Seals the lid on a drive's connector box against splashes, IP54. Datum: the middle of the box opening's rear edge.

- Opening: 60.4 long, 46.2 wide; corners R5 at the rear, R8 in front.
- Lid: 56.9 wide, from 6.4 behind the datum to 63.4 ahead.
- Four M2.5 screws: 0.2 behind the datum and 60.2 ahead of it, 25.6 to each side. Round each, a 4.5 mm land on the lid meets the box and fixes the gap at 0.65.
- The rim isn't one piece. A rear cover meets the box 3.0 to 3.65 behind the datum, and removable side plates end flush with the rim, in grooves from 5.1 to 56.9 ahead and 24.9 to 27.4 to each side. From 9.3 to 52.7 ahead the box's wall is open on both sides of the plate, so a seal meets only the plate's top edge there, 2.3 wide and 1.6 at a nick for lifting it.
- Customers open the lid to wire the drive, so the seal must stay with the lid and work again.
- Quantity: 10,000 a year.

Several pieces end at this rim, so the seal has to bridge small steps and still spring back after each opening. Closed-cell EPDM foam does both. At 1 mm thick it is squeezed by 35% in the fixed gap, and an adhesive side keeps it on the lid. A steel-rule die cuts it from sheet.

The frame follows the lid's outline, 0.1 inside it, so it also covers the seam behind the box. Its inner edge follows the opening.

Round each screw the foam is cut away with 0.15 of play to the land, and the cut runs out to the edge. The screws therefore lie outside the seal, and water at a screw must still pass foam to reach the box. The foam is narrowest, about 1 mm, between a front screw's cut and a side plate's groove; a splash test must prove it there.

The model, in CadQuery:

```python
"""Lid gasket. The brief's datum lies at x = -128.4, y = 0; +x points ahead, and z = 0 is the face toward the box."""

import math
import cadquery as cq

GASKET_T = 1
NOSE_X = -64.8
PARTING_Z, TOP_Z = 57.6, 85.6  # heights where the box is widest and of its rim; its sides lean in between them
HOUSING_W = 57.4
DRAFT = 0.5
NOSE_R = 3.4
SCREW_Y = 25.6
LID_SCREW_X = (-128.6, -68.2)
BOX_R = (8, 5)
BOX_HALF = 23.1
BOX_X = (-128.4, -68)
LID_REAR_X = -134.8
LAND_D, GASKET_PLAY = 4.5, 0.15  # a land round each screw seats on the housing and sets the gasket's squeeze


def lean(length, degrees):
    return length * math.tan(math.radians(degrees))


LID_SCREWS = [(x, side * SCREW_Y) for x in LID_SCREW_X for side in (-1, 1)]
LID_RECESSES = [(0, -1), (0, 1), (1, -1), (1, 1)]  # the sides toward which each screw's recess is open
TOP_HALF = HOUSING_W / 2 - lean(TOP_Z - PARTING_Z, DRAFT)


def plan(x0, x1, half, front_r, rear_r):
    """A rectangle seen from above, with its corners rounded."""
    return (
        cq.Workplane("XY")
        .box(x1 - x0, 2 * half, GASKET_T, centered=(True, True, False))
        .translate(((x0 + x1) / 2, 0, 0))
        .edges("|Z and >X")
        .fillet(front_r)
        .edges("|Z and <X")
        .fillet(rear_r)
    )


def box_outline():
    """The top opening."""
    return plan(*BOX_X, BOX_HALF, *BOX_R)


def lid_outline(inset=0.0):
    back = HOUSING_W / 2 - TOP_HALF + inset  # the housing leans in by its draft
    return plan(LID_REAR_X + inset, NOSE_X - back, TOP_HALF - inset, NOSE_R - back, 1)


def open_round(radius, side_x, side_y):
    """A circle that is drawn out toward one side, or toward two at a corner."""
    far_x, far_y = 2 * radius * side_x, 2 * radius * side_y
    near_x, near_y = -radius * (side_x or 1), -radius * side_y
    outline = cq.Workplane("XY").moveTo(near_x, 0).lineTo(near_x, far_y)
    if side_x:
        mid = math.sqrt(0.5)
        outline = (
            outline.lineTo(far_x, far_y)
            .lineTo(far_x, near_y)
            .lineTo(0, near_y)
            .threePointArc((near_x * mid, near_y * mid), (near_x, 0))
        )
    else:
        outline = (
            outline.lineTo(-near_x, far_y)
            .lineTo(-near_x, 0)
            .threePointArc((0, near_y), (near_x, 0))
        )
    return outline.close().extrude(GASKET_T)


gasket = lid_outline(0.1).cut(box_outline())
for (x, y), sides in zip(LID_SCREWS, LID_RECESSES):
    gasket = gasket.cut(open_round(LAND_D / 2 + GASKET_PLAY, *sides).translate((x, y, 0)))

result = gasket
```
